Engine (33 kg) and generator (7 kg) stand on this plate above a mower's deck. Positions are x/y in mm from the crankshaft, x forward, y left. The mounting face is 62 above the deck.

- Engine: M10 at ±72/±72.
- Generator: axis −231/0, M8 ears at y ±90; it swings −6 to 12° about the right ear.
- Its guard: M10 at −215/±128 and −285/±128.
- Supports may stand only at −72/±72, −215/±128, 5/130 and 237/−40; elsewhere they'd trap a belt. The last two are legs welded under the plate; the other four are posts, bolted through the M10 holes above them.
- Cable ties: M6 at −143/±120.
- Cutter pulleys at 65/−195 and 215/195 rise 57 above the deck and lift off upward; keep 82 clear round each. Their belt's top is at 50.5.
- A belt roller turns under the foot at 72/72, so nothing may protrude there.

In a 3 g bump the foremost support takes about 330 N. One per machine, 400 a year.

Everything bolts to one level, so a flat laser-cut plate is enough. I use 6 mm S235. Its underside is then 56 mm above the deck and clears the belt by 5.5 mm.

The pulleys stand higher than that underside, so the plate must not reach over them. Its right front corner is cut back for one; the other lies beyond its edge. Only a tongue goes forward to the foremost support. It is 90 mm wide at the root, 145 mm from that support, and tapers toward the tip. A load of 330 N gives 48 N m there, over 540 mm³: 89 MPa.

The generator's right ear gets a round hole and its left ear an arc slot, which tightens its belt. The engine foot above the roller is countersunk from below for a flush screw. The two cable-tie holes are tapped M6. Large round openings surround both shafts.

CAD program (FreeCAD, mm):

```python
"""Engine plate. Carries engine and generator; the generator swings about its right ear to tighten its belt. The tongue reaches over the cutters' belt to a leg. The crankshaft is at x = 25, y = 0; the underside is z = 0, and the mounting face z = 6."""

import math
import FreeCAD as App
import Part
from FreeCAD import Vector

SIDES = (-1, 1)
CLEAR = {3: 3.4, 4: 4.5, 5: 5.5, 6: 6.6, 8: 9, 10: 11, 12: 13.5}
COUNTERSINK = {8: 17.92, 10: 20}  # ISO 10642 M8, DIN 7991 M10
ENGINE_X = 25
ENGINE_BOLTS = 72
STOOL_T = 6
SPINDLES = [(90, -195), (240, 195)]
GENERATOR_X, GENERATOR_EARS, GENERATOR_SWING = -206, 90, (-6, 12)  # the swing frees 19 of its belt, and takes up 37
GUARD_X = -209
GUARD_L = 156
GUARD_Y = 110
GUARD_FOOT = 34
GUARD_BOLT_Y, GUARD_BOLTS_X = 128, (-190, -260)
LOOM_CLIPS = [(-118, j * 120) for j in SIDES]
ENGINE_FEET = [(ENGINE_X + i * ENGINE_BOLTS, j * ENGINE_BOLTS) for i in SIDES for j in SIDES]
LEGS, TONGUE_W, PULLEY_ROOM = [(30, 130), (262, -40)], 90, 82  # nothing stands inside a belt or overhangs a pulley, so both belts come off


def polar(r, angle, about=(0, 0)):
    return about[0] + r * math.cos(math.radians(angle)), about[1] + r * math.sin(math.radians(angle))


def outline(corners):
    """A face through corners (x, y, radius)."""
    points = [Vector(x, y, 0) for x, y, r in corners]
    arcs = []
    for i, (x, y, r) in enumerate(corners):
        p = points[i]
        a = (points[i - 1] - p).normalize()
        b = (points[(i + 1) % len(points)] - p).normalize()
        angle = a.getAngle(b) / 2
        length = r / math.tan(angle)
        middle = p + (a + b).normalize() * (r / math.sin(angle) - r)
        arcs.append((p + a * length, middle, p + b * length))
    edges = []
    for i, arc in enumerate(arcs):
        edges.append(Part.LineSegment(arcs[i - 1][2], arc[0]).toShape())
        edges.append(Part.Arc(*arc).toShape())
    return Part.Face(Part.Wire(edges))


def slot_arc(r, start, end, about, width):
    """A face along an arc, with round ends."""
    w = width / 2
    middle = (start + end) / 2

    def at(radius, angle):
        return Vector(*polar(radius, angle, about))

    start_tip = Vector(*polar(w, start - 90, polar(r, start, about)))
    end_tip = Vector(*polar(w, end + 90, polar(r, end, about)))
    return Part.Face(Part.Wire([
        Part.Arc(at(r + w, start), at(r + w, middle), at(r + w, end)).toShape(),
        Part.Arc(at(r + w, end), end_tip, at(r - w, end)).toShape(),
        Part.Arc(at(r - w, end), at(r - w, middle), at(r - w, start)).toShape(),
        Part.Arc(at(r - w, start), start_tip, at(r + w, start)).toShape(),
    ]))


rear, front, wide = GUARD_X - GUARD_L / 2 - 3, ENGINE_X + ENGINE_BOLTS + 20, GUARD_Y + GUARD_FOOT + 2
pivot, (leg_x, leg_y), half = (GENERATOR_X, -GENERATOR_EARS), LEGS[1], TONGUE_W / 2
notch_x, notch_y = SPINDLES[0][0] - PULLEY_ROOM, SPINDLES[0][1] + PULLEY_ROOM
plate = outline([(rear, -wide, 10), (notch_x, -wide, 10), (notch_x + 40, notch_y, 30), (front, notch_y, 10), (front, leg_y - half, 10), (leg_x + 20, leg_y - 20, 15), (leg_x + 20, leg_y + 20, 15),
                 (front, leg_y + half, 10), (front, wide, 10), (rear, wide, 10)]).extrude(Vector(0, 0, STOOL_T))
holes = []
for places, d in (([(ENGINE_X, 0)], 124), ([(GENERATOR_X, 0)], 112), ([pivot], CLEAR[8]), (LOOM_CLIPS, 6), (ENGINE_FEET + [(x, j * GUARD_BOLT_Y) for x in GUARD_BOLTS_X for j in SIDES], CLEAR[10])):
    for x, y in places:
        holes.append(Part.makeCylinder(d / 2, STOOL_T + 2, Vector(x, y, -1)))
slot = slot_arc(2 * GENERATOR_EARS, 90 + GENERATOR_SWING[0], 90 + GENERATOR_SWING[1], pivot, CLEAR[8])
holes.append(slot.extrude(Vector(0, 0, STOOL_T)))
plate = plate.cut(holes)

# this foot's screw lies over the jockey
sink_r, hole_r = COUNTERSINK[10] / 2, CLEAR[10] / 2
plate = plate.cut(Part.makeCone(sink_r, hole_r, sink_r - hole_r, Vector(*ENGINE_FEET[3], 0)))

result = plate
Part.show(result)
```
